- Holds the front lens of a small telescope in its brass cell.
- Datum: the shoulder behind the lens, which has a 32 mm opening. All of that opening must stay clear.
- Lens: 34 mm across. Its front face curves at 120 mm radius, and at a diameter of 32 it lies 5.0 ahead of the datum.
- Cell: internal thread 36 × 0.5, from 3 to 9 ahead of the datum. A dust cap's plug comes back as far as 9.
- It goes in from the front and must come out again for cleaning.
- Load: the lens's weight of some 15 g, with knocks.
- Indoors, 5 to 35 °C.
- 600 needed each year.

A threaded ring can be tightened gently on glass and taken out again, which a glued or pressed ring can't. It is turned from free-cutting brass, the cell's own metal, so the fine thread doesn't tighten or slacken with temperature.

The outside is 36 mm for the thread and the bore 32 mm, so the ring hides none of the opening and its inner edge meets the lens evenly. It is 3 mm wide. That fills the cell from 5 to 8 ahead of the shoulder and leaves 1 mm before the cap's plug.

A slot 2 mm wide and 1 mm deep, milled across the front face, takes a flat key. The other 2 mm of width stays whole.

The part in CadQuery (millimetres):

```python
"""Retainer. z = 0 is the slotted front face, 8 mm ahead of the shoulder behind the lens; z points back, toward the lens."""

import cadquery as cq

EDGE = 0.3
APERTURE = 32
RETAINER_D = 36
RETAINER_W = 3
KEY_W = 2
KEY_DEPTH = 1

retainer = (
    cq.Workplane("XY")
    .circle(RETAINER_D / 2)
    .extrude(RETAINER_W)
    .edges("%CIRCLE")
    .chamfer(EDGE)
    .faces(">Z")
    .workplane()
    .hole(APERTURE)
)
key = cq.Workplane("XY").box(2 * RETAINER_D, KEY_W, KEY_DEPTH, centered=(True, True, False))

result = retainer.cut(key)
```
